A table clamp carries a game controller's case, and this sliding part locks the two together until a thumb draws it back with at most 10 N. Take x forward from the case's rear edge and z up from the floor of the clamp's guide, in mm: the guide is 19.2 wide and 3.8 high, of glass-filled nylon, under a lid at z = 10 to 12, which reaches down to z = 3.8 over the part as far forward as x = -3.5 and has a slot 18.55 long and 8.8 wide from x = -26.8; the case's wall, at x = -0.3 to 2.2, has an opening 19.8 wide from z = -0.1 to 4.1. The wall pushes the part back as the clamp swings up, and may later lift against it with 80 N; a spring, 4.5 inside, runs from x = -38 to -22 at z = 2.8 and gives 3 N, or 6.4 N after 7 mm; 60,000 a year.

I make this a flat bolt, 18.8 wide and 3.6 thick, moulded in acetal, which slides on nylon without grease. It reaches x = 4, through the wall. The 80 N acts about 4 mm in front of the lid's edge: 80 × 4 / (18.8 × 3.6² / 6) = 8 MPa.

The tip slopes on both faces. The upper slope lets the wall push the bolt back; the lower one, 3 long and 1 high, draws the case down the last millimetre as the spring drives it home.

A thumb piece, 11.7 by 8.6, rises through the lid's slot, whose ends limit the travel to 7 mm. It is flush with the lid, and three ridges 1 mm high give grip. It is hollow from below to avoid a thick lump.

At the back a tang, 4 long, 3 wide and 2 thick, centres the spring. The mould's gate lies on its end, where a mark touches nothing, even when the bolt is drawn back.

The part in CadQuery (millimetres):

```python
"""Latch. Here z is measured from the case's underside, so the floor of the clamp's guide is at z = 48."""

import cadquery as cq

DRAFT = 1
FAR = 250
HEIGHT = 60
JAW_FLOOR = 48
THUMB_X = -14
THUMB = (11.7, 8.6)
BOLT_X = (-22, 4)
BOLT_HALF = 9.4
BOLT_TOP = 51.6
TANG_END, TANG_UNDER = BOLT_X[0] - 4, BOLT_TOP - 2  # the tang that carries the spring


def block(u, v, w, draft=DRAFT):
    """A rectangle u by v at the level w[0], which narrows by its draft toward w[1]."""
    return (
        cq.Workplane("XY", origin=(sum(u) / 2, sum(v) / 2, w[0]))
        .rect(u[1] - u[0], v[1] - v[0])
        .extrude(w[1] - w[0], taper=draft)
    )


def around(middle, size):
    return middle - size / 2, middle + size / 2


BOLT_RAMP = [(BOLT_X[1] - 3, JAW_FLOOR), (BOLT_X[1], JAW_FLOOR + 1)]  # draws the case down

bolt = (
    cq.Workplane("XZ")
    .polyline([
        (BOLT_X[0], JAW_FLOOR),
        *BOLT_RAMP,
        (BOLT_X[1], JAW_FLOOR + 1.8),
        (1.5, BOLT_TOP),
        (BOLT_X[0] + 0.04, BOLT_TOP),
    ])
    .close()
    .extrude(FAR, both=True)
    .intersect(block((BOLT_X[0] - 1, BOLT_X[1] + 1), around(0, 2 * BOLT_HALF), (JAW_FLOOR, BOLT_TOP)))
)
tang = block((TANG_END, BOLT_X[0] + 1), around(0, 3), (TANG_UNDER, BOLT_TOP), 0)  # carries the spring
thumb = (
    cq.Workplane("XY", origin=(THUMB_X, 0, BOLT_TOP))
    .slot2D(*THUMB)
    .extrude(HEIGHT - BOLT_TOP, taper=DRAFT)
)
hollow = (
    cq.Workplane("XY", origin=(THUMB_X, 0, JAW_FLOOR))
    .slot2D(THUMB[0] - 4, THUMB[1] - 4)
    .extrude(HEIGHT - JAW_FLOOR - 2, taper=DRAFT)
)

result = bolt.union(tang).union(thumb).cut(hollow)
for step, width in ((-3, 5.5), (0, 7), (3, 5.5)):
    result = result.union(block(around(THUMB_X + step, 1.8), around(0, width), (HEIGHT, HEIGHT + 1), 20))
```
